- Gives a battery tray a threaded fixing on a blow-moulded HDPE spray tank, whose 2.5 mm wall may not be pierced.
- Datum: centre of the top face, where the tray rests on a 12 mm round foot.
- Tank roof: 7 mm below the datum at the centre, sloping 1 degree.
- Thread: a bought M4 insert with a knurled body 6 across and 4.5 long, then a flange 10 across and 1 thick.
- Battery: 4 kg, borne mainly by two of the four fixings. A jolt of three times its weight puts 60 N on each, in either direction.
- Crop chemicals and sun.
- 32,000 a year.

The wall must stay whole, so the boss is welded to it with a hot plate. That calls for the tank's own plastic, HDPE, and moulding suits so small a shape.

The insert goes in from below before welding. Its flange then lies behind a 4.5 mm shoulder, so the screw pulls it against solid plastic and not out through its knurl. The upper bore is 5.89 mm for a press fit. The 10.3 mm pocket below takes the flange and is closed by the tank when the boss is welded on.

The top is 15 mm across and holds the tray's foot. The base widens to 24 mm, which leaves a weld ring of about 360 mm²; a 60 N pull loads it with less than 0.2 MPa. Its underside is cut at 1 degree to match the roof, so the top stands level and the weld melts evenly.

The boss is moulded 8 mm high, though the finished joint needs only 7 mm. Melting and pressing use up about 1 mm, so a boss moulded at 7 mm would let the tray sit that much too low. The spare is all in the foot, which is moulded 3.5 mm thick and ends at about 2.5 mm; the 4.5 mm shoulder keeps its full thickness.

The model, in OpenSCAD:

```openscad
// Roof boss.

$fn = 96;
eps = 0.01;

CORE_DRAFT = 0.6;
DRAFT = 1.5;
TANK_DRAFT = 1;
BOSS_H = 8;  // as moulded; the hot-plate weld uses up about 1 of the foot
BOSS_D = 15;
BOSS_FOOT = [24, 3.5];
NUT_HOLE = 6;
NUT_L = 4.5;
NUT_FLANGE = 10;

slope = TANK_DRAFT;

foot = BOSS_FOOT[0];
level = BOSS_FOOT[1] - BOSS_H;

// Feature: a round boss down from z, d across at its root, narrowing by its draft.
module peg(z, d, length, draft = 0) {
    translate([0, 0, z - length])
        cylinder(h = length, r1 = d / 2 - length * tan(draft), r2 = d / 2);
}

// Feature: the seat of a tank nut, whose flange lies behind the boss's top.
module nut_seat(depth) {
    peg(eps, NUT_HOLE - 0.11, NUT_L + 2 * eps, -CORE_DRAFT);
    peg(-NUT_L, NUT_FLANGE + 0.3, depth, -1);
}

// Everything below the sloping face of the foot.
module below_foot() {
    translate([0, 0, -BOSS_H])
        rotate([0, slope, 0])
            translate([-foot, -foot, -2 * BOSS_H])
                cube([2 * foot, 2 * foot, 2 * BOSS_H]);
}

difference() {
    union() {
        peg(0, BOSS_D, eps - level, -DRAFT);
        peg(level, foot, BOSS_H, DRAFT);
    }
    below_foot();
    nut_seat(BOSS_H);
}
```
